Four of these hold a wrench's two steel side plates together and exactly 4 mm apart, for good. Each plate is 1.9 mm thick with 3.5 mm holes, and the tool may be 11 mm thick overall; between the plates, two of the four pass through 5.6 mm holes in a plastic spacer, while on the other two a 3.8 mm thick steel pawl with a 5.5 mm bore swings and pushes sideways with 2.42 kN at working torque, once with double that. The gap must not shrink during assembly, since wheels and pawls move in it with only 0.2 mm to spare, and the ends are exposed to damp and hands; 80,000 are needed a year.

The piece has to be hard where the pawl swings and soft where it is closed. Boron steel 23MnB4 allows both: it is cold headed from wire, induction hardened in the middle to 34 HRC and nickel plated, and its soft ends are set orbitally at assembly.

A shoulder 4 mm long sets the gap. At 5.4 mm diameter it gives the pawl 0.1 mm of play and each plate a ledge 0.95 mm wide all round. It is wider than the 4.6 mm heads and harder than the ends, so it keeps its length while they are formed.

The tenons fill the plates' 3.5 mm holes. Two of them share the pawl's push: 2,420 / (2 × 9.62) = 126 MPa in shear, and 252 MPa in the single overload.

The heads are low domes, 0.9 mm high, which makes 9.6 mm over both. The two ends are alike, and the same rivet serves all four places.

The model, in OpenSCAD:

```openscad
// Rivet. As set: a shoulder that keeps the plates apart, and a low domed head on each plate.

$fn = 96;

PLATE_T = 1.9; // stock strip
GAP = 4; // set by the four rivets' shoulders
RIVET_D = 3.5; // the tenons fill the plates' holes once they are set
PAWL_BORE = 5.5;
PIVOT_PLAY = 0.1;
SHOULDER_D = PAWL_BORE - PIVOT_PLAY; // wider than the heads, so that it keeps its length while they are formed
RIVET_HEAD_D = 4.6;
RIVET_HEAD_H = 0.9;
RIVET_RIM_H = 0.4;
DIMPLE_D = 0.8; // the lower heads are like the upper ones
DIMPLE_H = 0.1;

face = GAP / 2 + PLATE_T;
r = RIVET_HEAD_D / 2;
top = face + RIVET_HEAD_H;
rise = RIVET_HEAD_H - RIVET_RIM_H;

// the dome leaves the dimple's edge level and falls to the rim
run = r - DIMPLE_D / 2;
dome_r = (run^2 + rise^2) / (2 * rise);
half_angle = atan2(rise, run);
dome_steps = 16;
dome = [
    for (i = [dome_steps:-1:0])
        let (a = 2 * half_angle * i / dome_steps)
        [DIMPLE_D / 2 + dome_r * sin(a), top - dome_r * (1 - cos(a))]
];

module half_rivet() {
    rotate_extrude()
        polygon(concat(
            [[0, 0], [RIVET_D / 2, 0], [RIVET_D / 2, face], [r, face]],
            dome,
            [[0, top - DIMPLE_H]]
        ));
}

module rivet() {
    union() {
        half_rivet();
        mirror([0, 0, 1]) half_rivet();
        cylinder(h = GAP, d = SHOULDER_D, center = true);
    }
}

rivet();
```
